This is the temperature-controlled base of a tiny stirred reactor. Datum: centre of the underside, front is -y.

- On top, at the centre: a glass-bottomed vessel, disc 20 mm across and 1 mm thick, to be centred and kept in good thermal contact.
- Four posts with M4 threads stand on a 24 mm square, screwed from below.
- Underneath: a flat lid, 100 mm square. Four M3 screws stand 2.6 mm out of it at (±43, ±43), and two 3.7 mm pegs stand 2 mm out at (-8, -45) and (24, 45). Nothing may project here.
- A 6.35 mm copper water tube heats or cools the part from outside that lid, along a U with sides and rear at 55 mm, corner radius 13 mm, open to the front.
- A 3 mm probe enters from the front, at least 25 mm deep.
- Drive magnets turn below the centre: at most 5 mm of non-magnetic material under the glass.
- Loss to the room is 10.5 W at 50 °C; rim to centre may differ by 0.5 K.
- Mass under 750 g. 20 a year.

Half a kelvin from rim to centre decides the material. With 10.5 W lost over the surface, 5 mm of copper drops about 0.4 K; aluminium 6061 would drop about 1 K. Copper also takes soft solder, so the water tube can be soldered in.

I mill it from 1/4 inch stock, faced to 5 mm and 120 mm square, which carries the tube's full width outside the lid. A 5/16 inch round cutter makes the groove, 1.2 mm deep, and leaves a gap for solder beside the tube. The glass drops into a seat 20.4 mm across and 1 mm deep, with 4 mm of copper left over the magnets.

The M4 holes are countersunk so that the heads lie 0.2 mm under the face. The M3 holes are blind: drilled short, milled flat at 4.2 mm and tapped 3.4 mm with a bottoming tap, so the top stays closed by 0.8 mm of copper. A drill's point at full depth would leave only 0.05 mm. The probe well, 3.1 by 30 mm, runs at mid-thickness with 0.95 mm of copper above and below. Peg holes are 4 mm across and 2.5 mm deep.

The model, in CadQuery:

```python
"""Plate."""

import math
import cadquery as cq

M3, M4 = 3, 4
PITCH = {M3: 0.5, M4: 0.7}
CLEAR = {M3: 3.4, M4: 4.5}
SUNK_D = {M3: 6.72, M4: 8.96}  # ISO 10642 heads
SUNK_BELOW = 0.2  # countersunk heads lie this far under their face
PLATE = 120
PLATE_T = 5
PLATE_CORNER = 1
PLATE_EDGE = 0.4
SEAT_PLAY, SEAT_DEPTH = 0.4, 1  # the vessel's glass floor drops into a seat over the rotor's axis
PLATE_TAP_DEPTH, PLATE_DRILL_DEPTH = 3.4, 4.2  # blind M3 holes in the underside, for the case screws
PEG_HOLE_D, PEG_HOLE_DEPTH = 4, 2.5  # the case's two pegs centre and clock lid and plate
WELL_D, WELL_DEPTH = 3.1, 30  # in the front edge, for the circulator's 3 mm Pt100 probe
LOOP_W, LOOP_R, LOOP_END = 110, 13, 25
GROOVE_D = 7.938
GROOVE_DEPTH = 1.2
POST_PITCH = 24
POST_MOUTH = 0.2
ARM_ANGLES = (225, 315, 45, 135)  # front left, front right, rear right, rear left
POST_R = POST_PITCH / math.sqrt(2)
POSTS = [(POST_R * math.cos(math.radians(a)), POST_R * math.sin(math.radians(a))) for a in ARM_ANGLES]
FLOOR_D = 20
LEAD_IN = 0.3
SEAT_D = FLOOR_D + SEAT_PLAY
COLUMN_PITCH = 86
PEGS = [(-8, -45), (24, 45)]


def loop_path(z):
    """A U under the left, rear and right rim, open to the front."""
    side, front = LOOP_W / 2, -PLATE / 2 - LOOP_END
    return (
        cq.Workplane("XY", origin=(0, 0, z))
        .moveTo(-side, front)
        .lineTo(-side, side - LOOP_R)
        .tangentArcPoint((LOOP_R, LOOP_R))
        .lineTo(side - LOOP_R, side)
        .tangentArcPoint((LOOP_R, -LOOP_R))
        .lineTo(side, front)
    )


plate = (
    cq.Workplane("XY")
    .box(PLATE, PLATE, PLATE_T, centered=(True, True, False))
    .edges("|Z")
    .fillet(PLATE_CORNER)
    .faces("|Z")
    .edges()
    .chamfer(PLATE_EDGE)
    .faces(">Z")
    .workplane(origin=(0, 0, PLATE_T))
    .hole(SEAT_D, SEAT_DEPTH)
    .faces(">Z")
    .edges(cq.selectors.RadiusNthSelector(-1))
    .chamfer(LEAD_IN)
)

# underside and front edge
underside = cq.Workplane(cq.Plane(origin=(0, 0, 0), xDir=(1, 0, 0), normal=(0, 0, -1)))
plate = (
    plate.copyWorkplane(underside)
    .pushPoints(POSTS)
    .cskHole(CLEAR[M4], SUNK_D[M4] + 2 * SUNK_BELOW, 90)
    .rarray(COLUMN_PITCH, COLUMN_PITCH, 2, 2)
    .cskHole(M3, M3 + 2 * POST_MOUTH, 90, PLATE_TAP_DEPTH)
    .rarray(COLUMN_PITCH, COLUMN_PITCH, 2, 2)
    .hole(M3 - PITCH[M3], PLATE_DRILL_DEPTH)
    .pushPoints([(x, -y) for x, y in PEGS])  # y runs to the front on the underside
    .cskHole(PEG_HOLE_D, PEG_HOLE_D + 2 * LEAD_IN, 90, PEG_HOLE_DEPTH)
)

groove_z = GROOVE_DEPTH - GROOVE_D / 2
groove = (
    cq.Workplane("XZ", origin=(-LOOP_W / 2, -PLATE / 2 - LOOP_END, groove_z))
    .circle(GROOVE_D / 2)
    .sweep(loop_path(groove_z))
)
plate = plate.cut(groove)

result = (
    plate.copyWorkplane(cq.Workplane("XZ", origin=(0, -PLATE / 2, 0)))
    .pushPoints([(0, PLATE_T / 2)])
    .cskHole(WELL_D, WELL_D + 2 * POST_MOUTH, 90, WELL_DEPTH)
)
```
